A sleeve on each of three vacuum interrupters guides the moving stem and carries the scale on which contact wear is read; 15,000 are needed a year. Taking the lower end of the interrupter's 31 mm ceramic ring as datum, the ring rises 14 mm, a housing saddle of 33.75 mm diameter supports the sleeve from 1.5 to 5 mm up, and below hangs a 30 mm bellows that must not be touched, ending on the stem's 30.4 mm flange, which lies 20 to 22.5 mm down and rises 2 mm on closing. A black pointer on the stem has its tip 18.7 mm down when open, its slot is 14.4 mm wide with the front wall 27.3 mm ahead of the axis, and it is seen through a window 6.4 x 10 mm centred 13.5 mm down, which on the two outer poles sits 2 mm off the axis, toward the middle pole; the limit to be marked is 0.9 mm of wear, and the scale must also stop the stem from twisting the bellows.

**One part for guide and scale.** Both refer to the interrupter itself, so play in covers and bolts cannot falsify the reading. The sleeve is glued to the ceramic, set to a gauge from the closed stem.

**Material.** White PBT contrasts with the black pointer. It takes up little moisture, so the running fit stays. It is injection moulded.

**Bore.** It is cored from the top and narrows from 31.25 to 30.7 mm. The wide end leaves room for glue on the ceramic; the narrow end guides the flange with about 0.15 mm all round. The sleeve reaches 21.5 mm below the datum, so 1.5 mm of the flange is inside even when open.

**Scale.** Two ribs carry a plate 14 mm wide at its top and 13.7 mm at its foot, 26.9 mm ahead of the axis. It fills the window's view, and the pointer's slot straddles it with about 0.3 mm each side, which stops twist. The tick's lower edge is 2.9 mm above the pointer's open position: 2 mm of stroke plus 0.9 mm of wear.

CAD program (build123d, mm):

```python
"""Guide sleeve. Glued on the ceramic, to a gauge from the closed stem. It guides the stem's flange and carries the wear scale.

Heights count from the window's centre, 13.5 mm below the lower end of the ceramic ring; z is up and the front is -y."""

from build123d import *

DRAFT, PLAY = 0.5, 0.2
UP = (0, 0, 1)
DOWN = (0, 0, -1)
CUT = Mode.SUBTRACT
WINDOW = (6.4, 10)
GAP = 2
SLEEVE_D = 33.65
SLEEVE_BORE = 31.25
SLEEVE_Z = (-8, 24)
SCALE_X, SCALE_Y, SCALE_TOP, POINTER_Z, WEAR = 7, (-26.9, -25.4), 7, -WINDOW[1] / 2 - PLAY, 0.9


def feature(shape, both, mode):
    """Adds or cuts a shape, with its mirror images in the axes named by both."""
    shapes = [shape]
    for axis in both:
        shapes += [s.mirror(Plane.YZ if axis == "x" else Plane.XY) for s in shapes]
    add(shapes, mode=mode)


def block(x, y, z, way=None, mode=Mode.ADD, both=""):
    """A box over three spans (n stands for -n to n), drafted so that it narrows along way."""
    spans = [sorted(s) if isinstance(s, tuple) else (-s, s) for s in (x, y, z)]
    size, middle = Vector([b - a for a, b in spans]), Vector([(a + b) / 2 for a, b in spans])
    plane = Plane(middle, z_dir=way or UP)
    w, h, depth = (abs(size.dot(d)) for d in (plane.x_dir, plane.y_dir, plane.z_dir))
    with BuildPart(mode=Mode.PRIVATE) as box:
        with BuildSketch(Plane.XY.offset(-depth / 2)):
            Rectangle(w, h)
        extrude(amount=depth, taper=DRAFT if way else 0)
    feature(plane * box.part, both, mode)


def peg(at, d, length, way, mode=Mode.ADD, both="", draft=DRAFT):
    """A boss or hole that starts at a point."""
    with BuildPart(mode=Mode.PRIVATE) as pin:
        with BuildSketch():
            Circle(d / 2)
        extrude(amount=length, taper=draft)
    feature(Plane(at, z_dir=way) * pin.part, both, mode)


def about(middle, half):
    return (middle - half, middle + half)


low, top = SLEEVE_Z
with BuildPart() as sleeve:
    peg((0, 0, top), SLEEVE_D, top - low, DOWN)
    block(SCALE_X, SCALE_Y, (low, SCALE_TOP), DOWN)
    block((3, 4.2), (SCALE_Y[1] - 0.5, 0), (low, SCALE_TOP), DOWN, both="x")
    peg((0, 0, top), SLEEVE_BORE, top - low, DOWN, CUT)
    limit = POINTER_Z + GAP + WEAR
    block(SCALE_X, about(SCALE_Y[0], 0.4), (limit, limit + 0.4), mode=CUT)  # tick at the wear limit

result = sleeve.part
```
